A stepper of 0.9 kg drives a belt, and the host must read the belt's force from the motor's reaction: 0.76 N m rated, 1.6 N m at stall. This part joins the motor's flat bracket to the side of a beam and makes that torque measurable by a bonded gauge 5.6 x 3.8 mm. Datum is the motor's axis, square to the beam's side. The bracket's face is parallel to that side, 21.5 mm out, and can be fixed 12 to 57 mm forward of the axis. The beam's side is flat from 3.5 to 13.5 mm below the axis, and a plate lies under it. A Hall switch 3 mm thick, with two M3 screws 17 mm apart, must lie on top, 32.5 mm forward and 10.5 mm from the beam, under a magnet that passes 3 mm above the axis. 200 a year, indoors.

Torque can only be read where all of it passes, so the block is cut nearly in two. A 3 mm slit parts a 5 mm outer bar, which holds the bracket, from the body on the beam. They stay joined by one neck of 6 x 6 mm.

At 0.76 N m the neck's shear is 764 / (0.208 x 6³) = 17 MPa, enough for a torque bridge on its upper face, and at stall it is 36 MPa. 7075 has ample strength for both. The neck's pockets have 1 mm radii.

The block is 44 x 21.5 x 9 mm, and clears the plate below by 0.5 mm so that nothing bypasses the neck. The screws to the beam sit in deep bores, with their heads beyond the slit, and clamp only the body. The bracket's threads stop at the outer bar. Dowel holes for both neighbours keep the motor on its axis. The Hall switch screws into the top of the body, which doesn't twist.

The part in CadQuery (millimetres):

```python
"""Motor mount.

x counts forward from 8 mm behind the motor's axis, y from the beam's middle, with the motor on the minus side, and z up from the beam's underside, 13.5 mm below the axis.
"""

import cadquery as cq

CLEAR = {2: 2.4, 3: 3.4, 4: 4.5, 5: 5.5}
BEAM_W = 47
SEAT_H = 10
SIDE_HOLE_H = 5
BRACKET_Y = -45
MOUNT_X0, MOUNT_X1, MOUNT_NOSE, MOUNT_GAP = 20, 64, 7, 0.5
MOUNT_DOWEL_XS, MOUNT_SCREW_XS, BRACKET_SCREW_XS, MOUNT_BORE, MOUNT_GRIP = (36, 61), (42, 55), (30, 48.5), 6, 10  # dowels put the motor on the drive shaft's axis
OUTER_BAR, MOUNT_SLIT, NECK, NECK_R = 5, 3, 6, 1
NECK_Y = BRACKET_Y + OUTER_BAR + NECK / 2
HALL_PITCH = 17
HOME_AT = (40.5, -34)
DOWEL_D = 3
HALL_XS = (-HALL_PITCH / 2, HALL_PITCH / 2)


def side_holes(xs):
    """Places on a face that looks toward the descent motor."""
    return [(x, SIDE_HOLE_H) for x in xs]


def mount_outline():
    y0, y1 = BRACKET_Y, -BEAM_W / 2
    return [(MOUNT_X0, y0), (MOUNT_X1, y0), (MOUNT_X1, y1), (MOUNT_X0 + MOUNT_NOSE, y1), (MOUNT_X0, y1 - MOUNT_NOSE)]


MOUNT_TOP, MOUNT_DOWEL_HOLE = SEAT_H - MOUNT_GAP, DOWEL_D + 0.01
SLIT_X, SLIT_Y = MOUNT_X0 + NECK + MOUNT_SLIT / 2, BRACKET_Y + OUTER_BAR + MOUNT_SLIT / 2
SLIT_LINE = [(MOUNT_X1 + MOUNT_SLIT, SLIT_Y), (SLIT_X, SLIT_Y), (SLIT_X, NECK_Y + NECK / 2)]
HOME_HOLES = [(HOME_AT[0] + x, HOME_AT[1]) for x in HALL_XS]

base = cq.Workplane("XY", origin=(0, 0, MOUNT_GAP))
side = cq.Workplane("XZ", origin=(0, BRACKET_Y, 0))
top = cq.Workplane("XY", origin=(0, 0, MOUNT_TOP))

mount = base.polyline(mount_outline()).close().extrude(MOUNT_TOP - MOUNT_GAP).edges("|Z").fillet(2)

for (ax, ay), (bx, by), angle in zip(SLIT_LINE, SLIT_LINE[1:], (0, 90)):
    length = abs(bx - ax) + abs(by - ay) + MOUNT_SLIT
    slit = (
        cq.Workplane("XY")
        .center((ax + bx) / 2, (ay + by) / 2)
        .slot2D(length, MOUNT_SLIT, angle)
        .extrude(SEAT_H)
    )
    mount = mount.cut(slit)

# thins the neck from above and below
neck_cuts = (
    cq.Workplane("YZ", origin=(MOUNT_X0, 0, 0))
    .pushPoints([(NECK_Y, SIDE_HOLE_H + s * NECK) for s in (-1, 1)])
    .rect(NECK, NECK)
    .extrude(SLIT_X - MOUNT_X0)
    .edges("|X")
    .fillet(NECK_R)
)
mount = mount.cut(neck_cuts)

mount = (
    mount.copyWorkplane(side)
    .pushPoints(side_holes(MOUNT_SCREW_XS))
    .cboreHole(CLEAR[3], MOUNT_BORE, -BRACKET_Y - BEAM_W / 2 - MOUNT_GRIP)
    .copyWorkplane(side)
    .pushPoints(side_holes(MOUNT_DOWEL_XS))
    .hole(MOUNT_DOWEL_HOLE)
    .copyWorkplane(side)
    .pushPoints(side_holes(BRACKET_SCREW_XS))
    .hole(3, OUTER_BAR + MOUNT_SLIT / 2)
    .copyWorkplane(top)
    .pushPoints(HOME_HOLES)
    .hole(3)
)

result = mount
```
